A handle of two sliding tubes is locked by twisting the outer one. This part turns on an off-centre axle inside it and wedges against its bore.

From the axle's centre:

- Axle: 9 mm diameter, acetal, between flanges 14.4 mm apart. The ring must go on from the side.
- Outer tube: steel, 27.175 mm bore, its centre 0.5 mm away. At dead centre the ring should squeeze the bore by 0.6 mm; turned away, it must run free.
- A fixed bar, 8.6 to 10.2 mm out and 40° wide, limits the turn, which must be 170°.
- The tube's bore has to carry the ring round with it until it wedges.

The user twists with about 2.5 N m, and the lock should then hold 200 N along the tube. Water gets in. Assemblers shouldn't have to check which way up it goes. Quantity: 200,000 a year.

One moulding has to be stiff where it wedges and springy where it drags, so the material is nylon, PA6.

The wedge is a shoe carried on five webs spread over 140°. It reaches 13.69 mm from the axle's centre, which gives 0.6 mm of squeeze at dead centre. The outer webs also meet the bar's edges, 170° apart.

Past the shoe, the rim runs on as two free tongues. Their rounded ends reach 13.89 mm from the axle's centre, so in the free position both press on the steel and the tube drags the ring round.

The hub is open over 132°. Its mouth is about 8.5 mm wide and snaps over the 9 mm axle from the side.

Walls are up to 1.7 mm thick, and 2 mm at the tongues' rounded ends, cored between the webs, and the outline is the same all the way up, for a simple open-and-shut mould. Both ends are ramped to lead into the tube, so either way up works. Three flutes let water out from under the shoe.

The model, in FreeCAD:

```python
"""Cam ring. A split hub that clips on the axle, and a shoe on five webs whose ends spring across the bore. It works either way up."""

import math

import FreeCAD as App
import Part
from FreeCAD import Vector

OUTER_D = 28.575
OUTER_WALL = 0.7
OUTER_BORE = OUTER_D - 2 * OUTER_WALL
FLANGE_D = 26.9
AXLE_D = 9
THROW = 0.5
SQUEEZE = 0.6
RING_H, RING_WALL, RING_PLAY, RING_MOUTH, SHOE_R = 14, 1.6, 0.2, 132, 13.3
WEBS, WEB_SPAN, TONGUE_SPAN, DRAG, NUB_R, RAMP = 5, 140, 250, 0.3, 1, 2.5


def face(points):
    """The flat face within a closed outline."""
    return Part.Face(Part.makePolygon([*points, points[0]]))


def turned(*profile):
    """Revolves a profile of (radius, z) about z, from the side of the mouth."""
    return face([Vector(-r, 0, z) for r, z in profile]).revolve(Vector(0, 0, 0), Vector(0, 0, 1), 360)


def polar(radius, angle):
    """The point at a radius and an angle about the origin."""
    a = math.radians(angle)
    return Vector(radius * math.cos(a), radius * math.sin(a), 0)


def sector(start, end, reach=OUTER_D):
    """The corners of a wedge about the origin, between two angles."""
    return [Vector(0, 0, 0), *[polar(reach, start + (end - start) * k / 3) for k in range(4)]]


shift, hub, nub = OUTER_BORE / 2 + SQUEEZE - THROW - SHOE_R, (AXLE_D + RING_PLAY) / 2, OUTER_BORE / 2 + DRAG
up = Vector(0, 0, RING_H)

shoe = (
    Part.makeCylinder(SHOE_R, RING_H, Vector(shift, 0, 0))
    .cut(Part.makeCylinder(SHOE_R + shift - RING_WALL, RING_H))
    .common(face(sector(-TONGUE_SPAN / 2, TONGUE_SPAN / 2)).extrude(up))
)
nubs = [Part.makeCylinder(NUB_R, RING_H, polar(nub - NUB_R, a)) for a in (-TONGUE_SPAN / 2, TONGUE_SPAN / 2)]
web = Part.makeBox(SHOE_R - hub - RING_WALL / 2, RING_WALL, RING_H, Vector(hub, -RING_WALL / 2, 0))
webs = [
    web.rotated(Vector(0, 0, 0), Vector(0, 0, 1), WEB_SPAN * (k / (WEBS - 1) - 0.5))
    for k in range(WEBS)
]
ring = shoe.multiFuse([*nubs, *webs, Part.makeCylinder(hub + RING_WALL, RING_H)]).removeSplitter()
corners = [
    e for e in ring.Edges
    if e.BoundBox.ZLength > RING_H / 2
    and e.CenterOfMass.x > 0
    and hub < math.hypot(e.CenterOfMass.x, e.CenterOfMass.y) < SHOE_R - RING_WALL / 2
]
ring = ring.makeFillet(0.5, corners)

# flutes let water out from under the shoe; the gate's scar lies in the middle one
flutes = [
    Part.makeCylinder(0.8, RING_H, polar(SHOE_R + shift + 0.4, a))
    for a in (-WEB_SPAN * 3 / 8, 0, WEB_SPAN * 3 / 8)
]
# the hub bears on the axle behind the shoe
bore = Part.makeCylinder(hub, RING_H, Vector(-RING_PLAY / 2, 0, RING_H), Vector(0, 0, -1))
mouth = face(sector(180 - RING_MOUTH / 2, 180 + RING_MOUTH / 2, hub + 2 * RING_WALL)).extrude(up)
ring = ring.cut([*flutes, bore, mouth])

lead = FLANGE_D / 2 - THROW  # ramps at both ends lead shoe and nubs into the tube, and the hub clears the axle's fillets
result = ring.common(
    turned((0, 1), (hub - 1, 1.4), (hub + 0.4, 0), (lead, 0), (nub + 0.1, RAMP), (nub + 0.1, RING_H - RAMP), (lead, RING_H),
           (hub + 0.4, RING_H), (hub - 1, RING_H - 1.4), (0, RING_H - 1))
).removeSplitter()
Part.show(result)
```
